A 10 kg robotic mower has to climb 40% slopes on wet grass without tearing the turf. It needs a solid tyre for its two driven wheels.

What is fixed:
- The axle stands 110 mm above the ground.
- The wheel is in two halves that are screwed together. Each has a drum 192 mm across, its wall 2.5 mm thick, and a side flange 194 mm across. The flanges' inner faces are 40 mm apart.
- When the wheel is closed, a gap of 3.4 mm stays between the drums' ends.
- The wheel arch allows 223 mm diameter.
- Peak torque is 10 N m, or 91 N at the ground, both ways.

It stays outdoors all year. The yearly need is 8,000.

On wet grass smooth rubber slides, so the tread needs lugs that press into the turf. The tread lies at 102.5 mm radius, and 18 lugs stand 7.5 mm above it to reach 110. When they are sunk to the tread, about two carry the wheel at any time, so it rolls evenly.

Each lug is a cross. A bar across the tread pulls uphill, and a bar 19 mm long along it resists sliding sideways on a slope. Both work the same forwards and backwards.

The bore is 191.4 mm, a little under the drums. That alone might creep at 10 N m, so a web 4 mm thick reaches inward between the two halves. They squeeze it to 3.4 mm and clamp the tyre all round, without glue.

EPDM stands sun and ozone. The tyre is compression moulded, with the mould parted in the middle of the tread, where the lugs are highest and both halves can draw away.

The part in FreeCAD (millimetres):

```python
"""Tyre."""

import math
import FreeCAD as App
import Part
from FreeCAD import Vector

AXLE_Z = 110  # also the radius over the lugs
WALL = 3
WHEEL_HALF = 23
DRUM_R = 96
TREAD_R = 102.5
LUGS, LUG_TURN, LUG_LENGTH = 18, 13, 19

ORIGIN, Z_AXIS = Vector(0, 0, 0), Vector(0, 0, 1)


def outline(corners):
    """A face in the XZ plane with lines and arcs through corners (r, z) or (r, z, radius)."""
    spots = [Vector(c[0], 0, c[1]) for c in corners]
    edges, ends = [], []
    for k, corner in enumerate(corners):
        spot = spots[k]
        if len(corner) < 3:
            ends.append((spot,))
            continue
        r = corner[2]
        a = (spots[k - 1] - spot).normalize()
        b = (spots[(k + 1) % len(spots)] - spot).normalize()
        half_angle = a.getAngle(b) / 2
        reach = r / math.tan(half_angle)
        inward = (a + b).normalize()
        ends.append((spot + a * reach, spot + inward * (r / math.sin(half_angle) - r), spot + b * reach))
    for k, end in enumerate(ends):
        if len(end) == 3:
            edges.append(Part.Arc(*end).toShape())
        edges.append(Part.LineSegment(end[-1], ends[(k + 1) % len(ends)][0]).toShape())
    return Part.Face(Part.Wire(edges))


def prism(corners, y0, y1):
    """The outline from y0 to y1."""
    return outline(corners).translated(Vector(0, y0, 0)).extrude(Vector(0, y1 - y0, 0))


def turned(profile, angle=360):
    """A profile of corners (r, z) or (r, z, radius), revolved about z."""
    return outline(profile).revolve(ORIGIN, Z_AXIS, angle)


def spun(shape, count, first=0):
    return [shape.rotated(ORIGIN, Z_AXIS, first + 360 * k / count) for k in range(count)]


WHEEL_INSIDE = WHEEL_HALF - WALL

w, inner = WHEEL_INSIDE, DRUM_R - 0.3  # stretched on the drums, with a web that they squeeze between them
half = [(90.5, 2), (inner, 2), (inner, w), (99.5, w, 1), (TREAD_R - 0.5, 11, 12)]
bar = [(98, w - 0.5), (104.5, w - 0.5, 1.5), (108, 8, 6)]

lug_angle = math.degrees(LUG_LENGTH / AXLE_Z)
lug = prism([*bar, (AXLE_Z - 0.3, 0), *((r, -z, *rest) for r, z, *rest in reversed(bar))], -2.1, 2.1)
block = turned([(100, -3), (AXLE_Z, -2.3, 0.8), (AXLE_Z, 2.3, 0.8), (100, 3)], lug_angle)
lug = lug.fuse(block.rotated(ORIGIN, Z_AXIS, -lug_angle / 2)).removeSplitter()

tyre = turned([*half, (TREAD_R, 0), *((r, -z, *rest) for r, z, *rest in reversed(half))])
tyre = tyre.multiFuse(spun(lug, LUGS, LUG_TURN)).removeSplitter()

result = tyre
Part.show(result)
```
